A memory module plugs down onto a server card, and this part carries, aligns and locks its outer end. Take the module's centre and the card's top as datum, x pointing outward. The module is 1.57 mm thick, its underside must rest 7.5 mm up, and its edge is at x = 38.7. It has 2.2 mm holes at x = 35.6, y = −21.9 and 9.3, and the card has 1.8 mm holes in line below them. The module's connector starts to engage when its underside is 10 mm up, and by then it must be lined up. A technician frees the module with a fingertip, under 30 N and without tools. There is 3 mm of room past the module's edge and 18 mm of height; V-0 plastic, 50,000 a year.

Posts, pins and latch in one moulding leave nothing loose. It is PA6 V0, unfilled because the latch has to bend.

Two 5.6 x 4 mm posts, 7.5 mm high, stand on a foot with a stiffening web. Each has a 1.3 mm pilot, 5.2 mm deep, for a 1.6 mm thread-forming screw through the card. On top, 1.8 mm pins with rounded noses reach 13.9 mm, so they enter the module 3.9 mm before its connector engages.

The latch arm is 1.5 mm thick and stands 0.25 mm off the module's edge at its root. Its 0.85 mm barb therefore holds 0.6 mm of the module, with 0.3 mm of height to spare so that it snaps over. The arm rises 3.5 mm above the module for a fingertip. Pushing it open there takes about 12 N and strains the root about 2 %.

A window in the foot lets the tool reach the barb's underside from below, so no slide is needed.

CAD program (CadQuery, mm):

```python
"""Outer support. The origin is on the card's top, in line with the posts, 35.6 mm outward of the module's centre."""

import cadquery as cq
import math

DRAFT = 0.6
PCB = 1.57
PILOT_D = 1.3
PILOT_DEPTH = 5.2
CACHE_L = 77.4
STACK = 7.5
CACHE_TOP = STACK + PCB
POST_X = 35.6
POST_YS = (-21.9, 9.3)
POST, POST_R = (5.6, 4), 0.3  # the block at each end
WEB_T, WEB_H = 1.5, 4.5
PIN_D, PIN_TOP, PIN_NOSE = 1.8, 13.9, 0.6  # the guide pins enter the module before the connector finds its socket
LATCH_X = CACHE_L / 2 - POST_X + 0.25  # the arm's inner face, from the posts
LATCH_T, LATCH_ROOT_W, LATCH_TOP_W, LATCH_TOP, BARB, BARB_Z = 1.5, 7.2, 5, 12.6, 0.85, CACHE_TOP + 0.3
FOOT_W, FOOT_T, TIE_W, BARB_WINDOW = 3.6, 2.2, 2.4, 1.3


def latch_taper():
    """The latch seen from the module: it narrows toward its tip."""
    return (
        cq.Workplane("YZ")
        .polyline([(-LATCH_ROOT_W / 2, 0), (LATCH_ROOT_W / 2, 0), (LATCH_TOP_W / 2, LATCH_TOP), (-LATCH_TOP_W / 2, LATCH_TOP)])
        .close()
        .extrude(2 * LATCH_X, both=True)
    )


def latch_prism(side, profile):
    return (
        cq.Workplane("XZ")
        .polyline([(side * (LATCH_X + x), z) for x, z in profile])
        .close()
        .extrude(LATCH_ROOT_W, both=True)
        .intersect(latch_taper())
    )


def under_barb(side):
    """The room between the barb and its window in the foot."""
    lean = BARB_Z * math.tan(math.radians(DRAFT))
    return latch_prism(side, [(-BARB_WINDOW, 0), (0, 0), (-lean, BARB_Z), (lean - BARB_WINDOW, BARB_Z)])


def support_pilots():
    return cq.Workplane("XY").pushPoints([(0, y) for y in POST_YS]).circle(PILOT_D / 2).extrude(PILOT_DEPTH)


def cache_support(side):
    """Two rectangular posts on a foot, and a latch toward the side given."""
    posts, span = [(0, y) for y in POST_YS], POST_YS[1] - POST_YS[0]
    middle = sum(POST_YS) / 2
    foot = cq.Workplane("XY").moveTo(0, middle).rect(FOOT_W, span).extrude(FOOT_T)
    tie = (
        cq.Workplane("XY")
        .moveTo(side * (LATCH_X + LATCH_T) / 2, 0)
        .rect(LATCH_X + LATCH_T, LATCH_ROOT_W + 2 * TIE_W)
        .extrude(FOOT_T)
    )
    web = cq.Workplane("XY").moveTo(0, middle).rect(WEB_T, span).extrude(WEB_H, taper=DRAFT)
    post_outline = cq.Sketch().push(posts).rect(*POST).reset().vertices().fillet(POST_R)
    blocks = cq.Workplane("XY").placeSketch(post_outline).extrude(STACK, taper=DRAFT)
    latch = latch_prism(side, [(-BARB, 0), (LATCH_T, 0), (LATCH_T - 0.25, LATCH_TOP), (0.1, LATCH_TOP), (-BARB, BARB_Z + 0.4)])
    return (
        foot.union(tie)
        .union(web)
        .union(blocks)
        .union(latch)
        .cut(under_barb(side))
        .cut(support_pilots())
    )


# guide pins
pins = (
    cq.Workplane("XY", origin=(0, 0, STACK))
    .pushPoints([(0, y) for y in POST_YS])
    .circle(PIN_D / 2)
    .extrude(PIN_TOP - STACK, taper=DRAFT)
)

result = cache_support(1).union(pins).edges(">Z").fillet(PIN_NOSE)
```
